Two wheel arms of a floor robot, mirror images of each other, each need their greased gear case closed on the outboard side, and one part is to serve both: 120,000 a year. Measured outboard from the motor's face on the pivot axis, the case ends at 10.3 mm, 29 wide with round ends 49.5 apart and 1.8 mm walls, with pilot holes for 2.2 mm screws at (-9, 0) and (39, ±13) along and across the row; 2 mm gear pins at 10, 21.5 and 34.5 end at 14.6, the gears end at 12.4, and the axle at 49.5 needs a 7 × 4 bush right behind them. The arm also pivots here in a saddle of 6.3 mm bore, from 15.7 to 18.8, with about 6 N on it, while gear and wheel load the bush with up to 27 N; elsewhere there is room to 15, and to 18 from 5 mm behind the pivot, and dust must stay out.

Pins, screws and axle lie symmetrically about the row, so a lid that is symmetric too fits both arms from one mould. It is ABS with a roof of 1.6 mm, its outside at 14.5.

The pins end beyond that face. Small caps on the outside go up to 15.6 and shut them in, so each pin is held over 2 mm and can't wander out. The bush presses into a 10.6 mm boss from the inside, starting at 12.55, which leaves the gears 0.15 on this side; with the 0.1 that the case leaves at their other end, they have 0.25 of play. The boss is closed at its outer end, at 17.8, against hair.

A hollow trunnion, 6.1 mm across, is the outer pivot. With 6 N acting 2.7 mm from its root, it is stressed to less than 1 MPa; the bore is there to keep the plastic thin. Two lips, each 30 mm long, reach 1.5 mm into the case along its straight sides. The gear pins line up the halves, along the row and across it: in holes of 2.1 mm they have 0.05 of clearance all round, and the lips have 0.1 to the case's walls. The lips give dust a corner to turn, but only over a third of the seam. Round both ends the flat rims, 1.8 mm wide, merely butt, and dry they would let fine dust creep in between them. A lip can't go round the axle's end, as the gear there turns within 0.6 mm of the wall. So a 0.6 mm bead of the gear grease goes all round the case's rim before the lid is screwed on. Its 0.28 mm² of section, pressed flat over the rim's width, fills a gap of up to 0.15 mm and keeps the dust out.

The model, in build123d:

```python
"""Gear case lid. It fits both arms. A bead of gear grease on the case's rim seals the seam."""

import math
from build123d import *

DRAFT = 0.7
SMALL = dict(d=2.2, length=6.5, head=4.2, high=1.83, pilot=1.75, clear=2.6, boss=5.2)
ARM_R = 14.5
MODULE = 0.5
PINION = 13
WHEEL_TEETH = (27, 33, 39, 47)  # 57.2 : 1
WHEEL_SHAFTS = [sum(PINION + z for z in WHEEL_TEETH[:k]) * MODULE / 2 for k in range(5)]
ARM = WHEEL_SHAFTS[-1]
CASE_SPLIT = 10.3
CASE_ROOF = 12.9
CASE_DEPTH = 14.5
GEAR_Z = 2.1
GEAR_LENGTH = 10.3
PIN_D = 2
LID_PAD, LID_SEAT = GEAR_Z + GEAR_LENGTH + 0.15, CASE_SPLIT + 2
ARM_SCREWS = [(-9, 0), (39, 13), (39, -13)]
BUSH_D = 7
BUSH_LENGTH = 4


def poly(*corners):
    """A closed outline; a third number rounds that corner."""
    with BuildSketch(mode=Mode.PRIVATE) as sketch:
        Polygon(*[c[:2] for c in corners], align=None)
        for x, y, r in (c for c in corners if len(c) > 2 and c[2]):
            fillet(sketch.vertices().sort_by_distance((x, y, 0))[0], r)
    return sketch.face()


def rect(x0, x1, y0, y1, r=0):
    return poly((x0, y0, r), (x1, y0, r), (x1, y1, r), (x0, y1, r))


def disc(d, x=0, y=0):
    return Pos(x, y) * Face(Wire.make_circle(d / 2))


def discs(d, places):
    return [disc(d, *place[:2]) for place in places]


def link(a, b, d):
    """A bar from a to b with round ends."""
    with BuildSketch(mode=Mode.PRIVATE) as sketch:
        with Locations(Pos((a[0] + b[0]) / 2, (a[1] + b[1]) / 2) * Rot(0, 0, math.degrees(math.atan2(b[1] - a[1], b[0] - a[0])))):
            SlotCenterToCenter(math.dist(a[:2], b[:2]), d)
    return sketch.face()


def merged(*sketches, less=(), within=None):
    with BuildSketch(mode=Mode.PRIVATE) as sketch:
        add(sketches)
        if less:
            add(less, mode=Mode.SUBTRACT)
        if within:
            add(within, mode=Mode.INTERSECT)
    return sketch.face()


def grown(sketch, by):
    return merged(Face(sketch.outer_wire().offset_2d(by, kind=Kind.INTERSECTION))) if by else sketch


def block(sketch, z0, z1, draft=DRAFT):
    """The sketch extruded from z0 to z1, narrowing by the draft."""
    way = (0, 0, 1 if z1 > z0 else -1)
    body = extrude(Pos(0, 0, z0) * sketch, abs(z1 - z0), dir=way, mode=Mode.PRIVATE).solid()
    walls = [f for f in body.faces() if abs(f.normal_at().Z) < 0.01]
    return body.draft(walls, Plane((0, 0, z0), z_dir=way), draft) if draft else body


def turned(*profile, x=0, y=0):
    """A profile of (radius, z) corners revolved about an upright axis."""
    return Pos(x, y) * revolve(Plane.XZ * poly(*profile), Axis.Z, mode=Mode.PRIVATE).solid()


def pad(sketches, z0, z1, draft=DRAFT, mode=Mode.ADD):
    add([block(s, z0, z1, draft) for s in (sketches if isinstance(sketches, list) else [sketches])], mode=mode)


def pocket(sketches, z0, z1, draft=DRAFT):
    pad(sketches, z0, z1, draft, Mode.SUBTRACT)


def holes(d, places, z0, z1):
    pocket(discs(d, places), z0, z1, 0)


def cut(*tools):
    add(tools, mode=Mode.SUBTRACT)


def seat(d, x, y, mouth, end, grip):
    """A bore for a press fit: a tapered lead-in from its mouth, parallel over the grip."""
    start = end + math.copysign(grip, mouth - end)
    return turned((0, mouth), (d / 2 + 0.2, mouth), (d / 2, start), (d / 2, end), (0, end), x=x, y=y)


def lid_body(outline, screws, rooms, lips):
    """The shallow half, with lips that lap into the other."""
    pad(merged(outline, *discs(6.6, screws)), CASE_SPLIT, CASE_DEPTH - 1.4)
    pad(grown(outline, -0.1), CASE_DEPTH - 1.4, CASE_DEPTH, 45)
    pocket(merged(grown(outline, -1.8), less=discs(5.6, screws)), CASE_SPLIT, CASE_ROOF, 0)
    pad(discs(4.2, rooms), LID_PAD, CASE_ROOF + 1, 0)
    pad(lips, CASE_ROOF + 0.2, CASE_SPLIT - 1.5)
    pocket(discs(4.6, screws), LID_SEAT, CASE_DEPTH + 1, -2)
    holes(SMALL["clear"], screws, CASE_SPLIT - 1, CASE_DEPTH)


ARM_PINS = [(s, 0) for s in WHEEL_SHAFTS[1:4]]

outline = link((0, 0), (ARM, 0), 2 * ARM_R)
with BuildPart() as lid:
    lid_body(outline, ARM_SCREWS, ARM_PINS, [rect(2, 32, y - 0.6, y + 0.6) for y in (ARM_R - 2.5, 2.5 - ARM_R)])
    pad([rect(2, 32, y - 0.8, y + 0.8) for y in (ARM_R - 2, 2 - ARM_R)], CASE_SPLIT, CASE_ROOF + 0.2, 0)
    pad(discs(4.6, ARM_PINS), CASE_DEPTH - 1, CASE_DEPTH + 1.1, 10)
    holes(PIN_D + 0.1, ARM_PINS, CASE_SPLIT, CASE_DEPTH + 0.2)
    pad(disc(6.1), CASE_DEPTH - 1, CASE_DEPTH + 4.2)  # trunnion
    pocket(disc(2.8), CASE_ROOF, CASE_DEPTH + 2.8)
    pad(disc(10.6, ARM), LID_PAD, CASE_ROOF + BUSH_LENGTH + 0.9)
    cut(seat(BUSH_D - 0.06, ARM, 0, LID_PAD, LID_PAD + BUSH_LENGTH, 3))

result = lid.part
```
